Design the replaceable gripping face of a milling vise; both jaws use the same one, so 6,000 a year are needed. Each jaw offers a flat face 80 mm wide and 22 mm high above the ground ways, with two M6 threads, 14 mm deep, set 24 mm either side of centre and 12 mm above the plate's lower edge. Sawn steel is clamped against the plate with up to 19 kN, and its front must stay flat with nothing standing proud. It should grip work 75 mm wide over at least 20 mm of height. Chips gather where plate and way meet, and cutting fluid runs over everything.

Sawn steel would dent a soft face, so the plate is O1 tool steel, hardened to about 58 HRC and ground all over. Holes and chamfers are cut while it is soft.

It measures 84 × 24 × 10.5 mm and so overhangs the jaw by 2 mm at each end and at the top. The work then touches the hard plate and not the jaw.

Two M6 × 16 screws sit in counterbores 11 mm wide and 6.5 mm deep, which sinks their 6 mm heads by 0.5 mm. This leaves 4 mm of steel under the heads and 12 mm of screw in the jaw. The counterbores' floor corners have a 0.5 mm radius, because a sharp corner invites cracks in hardening.

Both lower long edges have a 0.8 mm chamfer, which leaves room for fine chips in the corner by the way.

CAD program (OpenSCAD, mm):

```openscad
// Jaw plate.

$fn = 96;

eps = 0.01;

EDGE = 0.5;
PLATE_W = 84;
PLATE_H = 24;
PLATE_T = 10.5;
PLATE_CHAMFER = 0.8;
PLATE_SCREW_Y = 24;
PLATE_SCREW_Z = 12;
PLATE_BORE = [11, 6.5];  // diameter, depth
PLATE_HOLE = 6.6;  // M6

module plate() {
    rotate([90, 0, 0])
        linear_extrude(PLATE_W, center = true)
            polygon([
                [PLATE_CHAMFER, 0],
                [PLATE_T - PLATE_CHAMFER, 0],
                [PLATE_T, PLATE_CHAMFER],
                [PLATE_T, PLATE_H],
                [0, PLATE_H],
                [0, PLATE_CHAMFER]
            ]);
}

// counterbored hole along +z, open at z = 0 and z = PLATE_T
module screw_hole() {
    bore_r = PLATE_BORE[0] / 2;
    floor_z = PLATE_T - PLATE_BORE[1];

    rotate_extrude()
        polygon(concat(
            [
                [0, -eps],
                [PLATE_HOLE / 2, -eps],
                [PLATE_HOLE / 2, floor_z]
            ],
            // round the outer edge of the counterbore floors
            [for (a = [-90 : 5 : 0])
                [bore_r - EDGE + EDGE * cos(a), floor_z + EDGE + EDGE * sin(a)]],
            [
                [bore_r, PLATE_T + eps],
                [0, PLATE_T + eps]
            ]
        ));
}

difference() {
    plate();
    for (y = [-PLATE_SCREW_Y, PLATE_SCREW_Y])
        translate([0, y, PLATE_SCREW_Z])
            rotate([0, 90, 0])
                screw_hole();
}
```
